Design the guide on which a drone's battery slides home. The pack rides on a flat aluminium sled, 170 mm wide and 3 mm thick, pushed in from the tail by hand.

Heights are from the lower plate's top face, widths from the centreline. The upper plate's underside is 8.9 mm up, and its opening ends 80 mm out, so it overlaps the sled's edge. The sled's underside runs 5.5 mm up. Both plates have M3 clearance holes 95 mm out, in a row spaced 75, 86 and 75 mm. The guide also keeps the plates apart.

Pack and sled weigh 7.4 kg. A hard landing brings about 10.7 g, so 390 N a side. Dust and rain get in. There is free room from 73 to 101 mm out, between nuts under the sled and screw heads under the upper plate. One a side makes 200 a year.

Acetal slides on anodised aluminium without grease and takes up hardly any water, so the fit stays. The rail is milled from sheet.

It fills the 8.9 mm between the plates and has a ledge at 5.5 mm for the sled. The ledge carries 8 mm of the sled's edge, with 0.4 mm of side play. Over about 220 mm of length, 390 N presses with only 0.2 MPa. The upper plate closes the slot from above, so the rail needs no lip.

A sled held by hand arrives low, so the ledge falls 5.2 mm over its last 14 mm as a ramp. Only the tail end needs one, but both ends have it. With the holes symmetrical too, the same piece turns round to serve the other side.

CAD program (build123d, mm):

```python
"""Battery rail. It has a ramp at both ends, and so serves on either side."""

from build123d import *

THICK = 3.04
CLEAR = {3: 3.4, 4: 4.5, 5: 5.5, 6: 6.6}
FLOOR_TOP = 429
FLOOR_Z = FLOOR_TOP - THICK
BELLY_Z = 414
BELLY_X = 100
BELLY_TOP = BELLY_Z + THICK
RAIL_X, RAIL_SCREW_X, RAIL_SCREW_Y = 77, 95, (-172, -97, -11, 64)
SLED_X, SLED_PLAY = 85, 0.4
RAIL_RAMP = (14, 5.2)
SLED_Z = FLOOR_Z - SLED_PLAY - THICK
UP = (Align.CENTER, Align.CENTER, Align.MIN)
Z = Vector(0, 0, 1)


def level(points, z):
    return [(*p, z) for p in points]


def mirrored(half):
    """A closed outline from its right half, which runs toward +Y."""
    return [*half, *[(-p[0], *p[1:]) for p in reversed(half)]]


def facing(point, way, x_dir=None):
    return Plane(point, x_dir=x_dir, z_dir=way).location


def outline(corners, plane=Plane.XY):
    """A sketch through corners (x, y) or (x, y, radius)."""
    if sum(a[0] * b[1] - a[1] * b[0] for a, b in zip(corners, [*corners[1:], corners[0]])) < 0:
        corners = corners[::-1]
    with BuildSketch(plane) as sketch:
        Polygon(*[c[:2] for c in corners], align=None)
        for c in corners:
            if len(c) > 2:
                fillet(sketch.vertices().sort_by_distance((*c[:2], 0))[0], c[2])
    return sketch.sketch


def boss(points, way, d, length, mode=Mode.ADD):
    with Locations(*[facing(p, way) for p in points]):
        Cylinder(d / 2, length, align=UP, mode=mode)


def drill(points, way, d, depth):
    boss(points, way, d, depth, Mode.SUBTRACT)


def brick(xs, ys, zs, mode=Mode.ADD):
    with Locations((sum(xs) / 2, sum(ys) / 2, sum(zs) / 2)):
        Box(abs(xs[1] - xs[0]), abs(ys[1] - ys[0]), abs(zs[1] - zs[0]), mode=mode)


def pierce(points, d, thickness):
    drill(level(points, 0), Z, d, thickness)


half, height = (RAIL_SCREW_Y[-1] - RAIL_SCREW_Y[0]) / 2 + 6, FLOOR_Z - BELLY_TOP
spots = [y - (RAIL_SCREW_Y[0] + RAIL_SCREW_Y[-1]) / 2 for y in RAIL_SCREW_Y]
ledge, (run, drop) = SLED_Z - BELLY_TOP, RAIL_RAMP
with BuildPart() as rail:
    brick((RAIL_X, BELLY_X), (-half, half), (0, height))
    extrude(outline(mirrored([(half - run, ledge), (half, ledge - drop), (half, height)]), Plane.YZ), SLED_X + SLED_PLAY, mode=Mode.SUBTRACT)
    pierce([(RAIL_SCREW_X, y) for y in spots], CLEAR[3], height)

result = rail.part
```
